This wheel carries six liquid doses of up to 600 nl each and moves on 60° at a time. Take its axis and underside as datum.

It turns on a fixed 0.86 mm axle that reaches 0.75 mm above the underside. The driving pin is 0.9 mm across, circles at 2.25 mm radius about a parallel axis 4.5 mm away, and stands up to 0.8 mm above the underside. A round housing wall surrounds the wheel at 3.9 mm radius. A separate cover is bonded on top. Its upper face must lie 1.0 mm above the underside, and 0.2 mm of that is the cover. The cover's filling holes are at 3.1 mm radius, midway between the pin's entries.

Four soft gel posts, 1.2 mm wide, press up from below at 2.7 to 3.7 mm radius. At rest they stand in the pin's entries, and the wheel slides over them between stations. The wheel may stand a few degrees off when the pin arrives. We build 200 a year, for use in saline.

The pin's radius is half the centre distance, so it enters a six-slot wheel straight along the slot. The slots are 1.0 mm wide, for 0.1 of play. Their roots are at 1.55 mm, because the pin's inner side comes in to 1.8 mm. Mouths rounded to 0.3 mm catch the pin when the wheel stands slightly off.

The wheel is 7.6 mm across, 0.1 clear of the wall, and 0.8 thick. Each spoke holds a reservoir 0.5 deep with 0.25 walls and a 0.3 floor. Its area of about 2.2 mm² gives 1.1 µl, ample for 600 nl even after the cover takes some depth. Six shallow pockets with sloping walls surround the hub.

It is milled from acrylic. Flat-bottomed drills make the corners that a 1 mm cutter cannot reach, 0.2 mm in the slots and 0.25 in the reservoirs. Tumbling then eases the slot edges, which slide over the gel. The 0.9 mm bore and the lower rim have 0.1 chamfers for assembly.

The model, in CadQuery:

```python
"""Geneva wheel."""

import math
import cadquery as cq

CORNER_R = 0.2  # sharp corners of slots and hub pockets keep the smallest tool's radius
POCKET_R = 0.25  # sharp corners of reservoirs keep a drill's radius
LEAD_IN = 0.1  # chamfer on the bore and the rim, at the underside
BORE_D = 0.9
STATIONS = 6
STEP = 360 / STATIONS
WHEEL_R, WHEEL_T = 3.8, 0.8
SLOT_W, SLOT_ROOT = 1.0, 1.55
MOUTH_R = 0.3
RIM_W = 0.25  # walls round the reservoirs
POCKET_DEPTH = 0.5
HUB_R, RIB_W = 0.85, 0.3
HUB_DEPTH, HUB_TAPER = 0.3, 30  # the hub pockets are narrower than an end mill, so their upright walls slope


def star():
    """The Geneva wheel's blank, with a spoke on +x."""
    return (
        cq.Workplane("XY")
        .transformed(rotate=(0, 0, STEP / 2))
        .circle(WHEEL_R)
        .extrude(WHEEL_T)
        .polarArray(SLOT_ROOT + WHEEL_R / 2, 0, 360, STATIONS)
        .rect(WHEEL_R, SLOT_W)
        .cutBlind(WHEEL_T)
        .edges("|Z")
        .filter(lambda e: math.hypot(e.Center().x, e.Center().y) < WHEEL_R / 2)
        .fillet(CORNER_R)
        .edges("|Z")
        .filter(lambda e: math.hypot(e.Center().x, e.Center().y) > WHEEL_R / 2)
        .fillet(MOUTH_R)
    )


def wedge_point(r, inset):
    """The point at radius r on the upper side of a sector on +x whose sides are moved in by inset."""
    angle = math.radians(STEP / 2) - math.asin(inset / r)
    return r * math.cos(angle), r * math.sin(angle)


def reservoir_outline():
    outer_r, inset = WHEEL_R - RIM_W, SLOT_W / 2 + RIM_W
    apex = (inset / math.sin(math.radians(STEP / 2)), 0)
    x, y = wedge_point(outer_r, inset)
    return (
        cq.Sketch()
        .segment(apex, (x, -y))
        .arc((x, -y), (outer_r, 0), (x, y))
        .segment((x, y), apex)
        .assemble()
        .vertices()
        .fillet(POCKET_R)
    )


def hub_pocket_outline(inset=0.0):
    side = RIB_W / 2 + inset
    flat = SLOT_ROOT - RIM_W - inset
    hub_r = HUB_R + inset
    tip = (flat / math.cos(math.radians(STEP / 2)), 0)
    x0, y0 = wedge_point(hub_r, side)
    x1, y1 = wedge_point(math.hypot(flat, side), side)
    return (
        cq.Sketch()
        .segment((x0, -y0), (x1, -y1))
        .segment((x1, -y1), tip)
        .segment(tip, (x1, y1))
        .segment((x1, y1), (x0, y0))
        .arc((x0, y0), (hub_r, 0), (x0, -y0))
        .assemble()
        .vertices()
        .fillet(CORNER_R - inset)
    )


rim_chamfer = (
    cq.Workplane("XZ")
    .polyline([(WHEEL_R - LEAD_IN, 0), (WHEEL_R + LEAD_IN, 0), (WHEEL_R + LEAD_IN, 2 * LEAD_IN)])
    .close()
    .revolve(360, (0, 0, 0), (0, 1, 0))
)
reservoir = (
    cq.Workplane("XY", origin=(0, 0, WHEEL_T - POCKET_DEPTH))
    .placeSketch(reservoir_outline())
    .extrude(POCKET_DEPTH)
)
hub_pocket = (
    cq.Workplane("XY", origin=(0, 0, WHEEL_T))
    .placeSketch(
        hub_pocket_outline(),
        hub_pocket_outline(HUB_DEPTH * math.tan(math.radians(HUB_TAPER))).moved(
            cq.Location(cq.Vector(0, 0, -HUB_DEPTH))
        ),
    )
    .loft(ruled=True)
)

wheel = star().cut(rim_chamfer)
for i in range(STATIONS):
    wheel = wheel.cut(reservoir.rotate((0, 0, 0), (0, 0, 1), i * STEP))
    wheel = wheel.cut(hub_pocket.rotate((0, 0, 0), (0, 0, 1), i * STEP))

result = (
    wheel.faces("<Z")
    .workplane(origin=(0, 0, 0))
    .cskHole(BORE_D, BORE_D + 2 * LEAD_IN, 90)
)
```
